A small valve plug must not come out of its barrel when someone pulls its handle, say with 10 N, yet it has to turn freely. The ABS plug ends in a tail 4.2 mm across, with a blind hole 2.2 mm wide and 3 mm deep in its end. That end stands 0.25 mm proud of the barrel. The barrel is 9.5 mm outside, with a 5.8 mm bore at this end. Cloth lies 2.75 mm beyond the tail. Your piece goes in from that side, while the valve is still loose, before it is mounted on the glove. The plug's own jacket seals the air. The valve is never taken apart after assembly. Five valves a glove: 150,000 pieces a year.

The valve stays closed for life, so it needs no screw or clip: this is a headed pin that is cemented into the tail. ABS matches the plug and takes solvent cement.

The head is a disc 8 mm across. It overlaps the 5.8 mm bore by 1.1 mm all round and stays inside the 9.5 mm barrel. It seats on the tail, not on the barrel, so the 0.25 mm gap remains and the plug turns freely. At 1.2 mm thick it leaves 1.5 mm to the cloth, and its outer rim is chamfered.

The pin is 2.15 mm across and 2.5 mm long, which leaves 0.5 mm at the bottom of the hole for spare cement. Its end is tapered to find the hole. Over 2.1 mm of full diameter, 10 N makes 0.7 MPa in the bond. The piece is moulded and gated at the disc's rim.

The part in build123d (millimetres):

```python
"""Plug retainer."""

from build123d import *

RETAINER_D, RETAINER_T, TAIL_BORE, TAIL_L = 8, 1.2, 2.2, 2.5


def upright(points):
    """Half a section through a round piece along z, from (diameter, z)."""
    return Face(Wire.make_polygon([(d / 2, 0, z) for d, z in points]))


pin = TAIL_BORE - 0.05
with BuildPart() as part:
    revolve(upright([(0, -RETAINER_T), (RETAINER_D - 0.8, -RETAINER_T), (RETAINER_D, 0.4 - RETAINER_T), (RETAINER_D, 0), (pin, 0), (pin, TAIL_L - 0.4), (pin - 0.6, TAIL_L), (0, TAIL_L)]), Axis.Z)

result = part.part
```
